The top of this small guitar stops at the inner face of its 2.5 mm side, as the binding, 4 high, lies over the side's edge. On the bass half, this part is the top's seat between the end blocks. Measure from the centreline at the neck end, on the top's face (y to the tail, z up, mm).

The outline runs straight to x = 35, then in tangent arcs (radius/turn) 95/25°, 71/66°, 240/19°, 54/−65°, 168/54°, 99/54°, 175/27°, then straight to the centreline. The side's inner face lies 2.5 inside it. The top's underside is at z = −2.8. End blocks reach x = 34 at the neck and x = 28 at the tail.

Three brace ends, each 3 high, must seat in it: one 12 wide at y = 105, and two 7 wide on 45° lines through (0, 247). A patch on the side starts at z = −18. It carries half of a 700 N string pull in shear. Yearly need: 2,000.

Glue area and bending decide this strip. It is beech, 5 mm thick and 12 mm high, cut flat and bent hot as one solid piece. Its tightest face, at the waist, has a radius of 56.5 mm, about 11 thicknesses; the upper bout's has 63.5 mm, about 13. Steamed beech bent freely needs some 13 to 15, so both bends are made with a steel strap with end stops on the stretched face: the one toward the box's inside at the waist, the one toward the side at the upper bout. A thicker strip would give more glue face but be harder to bend at the waist.

Over its length of about 585 mm, less the notches, it offers some 2,700 mm² to the top: 350 / 2,700 = 0.13 MPa in shear. It ends at z = −14.8, clear of the patch.

Three notches, 3 mm deep and 0.3 mm wider than the braces, take their ends, so that the braces pass their load to the rim and not just to the top. Below each notch 9 mm of beech remains. Both ends butt against the blocks. It stays unfinished, as it is hidden and glued on two faces.

The part in FreeCAD (millimetres):

```python
"""Bass top lining."""

from math import copysign, cos, radians, sin

import FreeCAD as App
import Part
from FreeCAD import Vector

rim_arcs = [(95, 25), (71, 66), (240, 19), (54, -65), (168, 54), (99, 54), (175, 27)]  # radius and turn, neck to tail
neck_flat = 35
top_t = 2.8
side_t = 2.5
lining_t, lining_h = 5, 12
neck_block_w = 68
tail_block_w = 56
brace_end = 3
notch_play = 0.3
x_brace = (338, 7, 14)
x_brace_y = 247
x_angle = 45
cross_brace = (219, 12, 18)
cross_brace_y = 105


def rim_line(inset, start=0, end=0):
    """The bass half of the outline, inset from the edge, from x = start at the neck to x = end at the tail.

    Gives its points: the start, the end of the neck flat, the middle and end of each arc, the end.
    """
    x, y, heading = neck_flat, inset, 0
    points = [Vector(start, inset, -top_t), Vector(x, y, -top_t)]
    for radius, turn in rim_arcs:
        r = copysign(radius, turn) - inset
        a = radians(heading)
        for part in (turn / 2, turn):
            b = radians(heading + part)
            points.append(Vector(x + r * (sin(b) - sin(a)), y + r * (cos(a) - cos(b)), -top_t))
        x, y = points[-1].x, points[-1].y
        heading += turn
    return points + [Vector(end, y, -top_t)]


def trace(points):
    """Draw a rim line, in either direction, from its first point."""
    edges = [Part.LineSegment(points[0], points[1]).toShape()]
    for arc_start, middle, arc_end in zip(points[1:-1:2], points[2:-1:2], points[3:-1:2]):
        edges.append(Part.Arc(arc_start, middle, arc_end).toShape())
    edges.append(Part.LineSegment(points[-2], points[-1]).toShape())
    return edges


body_l = rim_line(0)[-1].y
hands = (-1, 1)
# y, angle and width
TOP_NOTCHES = [(cross_brace_y, 0, cross_brace[1]), *[(x_brace_y, 90 - h * x_angle, x_brace[1]) for h in hands]]


def band(inset, thickness, start=0, end=0):
    outer, inner = rim_line(inset, start, end), rim_line(inset + thickness, start, end)
    edges = trace(outer)
    edges.append(Part.LineSegment(outer[-1], inner[-1]).toShape())
    edges += trace(inner[::-1])
    edges.append(Part.LineSegment(inner[0], outer[0]).toShape())
    return Part.Face(Part.Wire(edges))


# Notched for the tongues of the braces; bent solid instead of kerfed
strip = band(side_t, lining_t, neck_block_w / 2, tail_block_w / 2).extrude(Vector(0, 0, -lining_h))
for y, angle, width in TOP_NOTCHES:
    notch_w = width + notch_play
    notch = Part.makeBox(body_l, notch_w, 2 * brace_end, Vector(-body_l / 2, -notch_w / 2, -brace_end))
    notch.Placement = App.Placement(Vector(0, y, -top_t), App.Rotation(Vector(0, 0, 1), angle))
    strip = strip.cut(notch)

result = strip
Part.show(result)
```
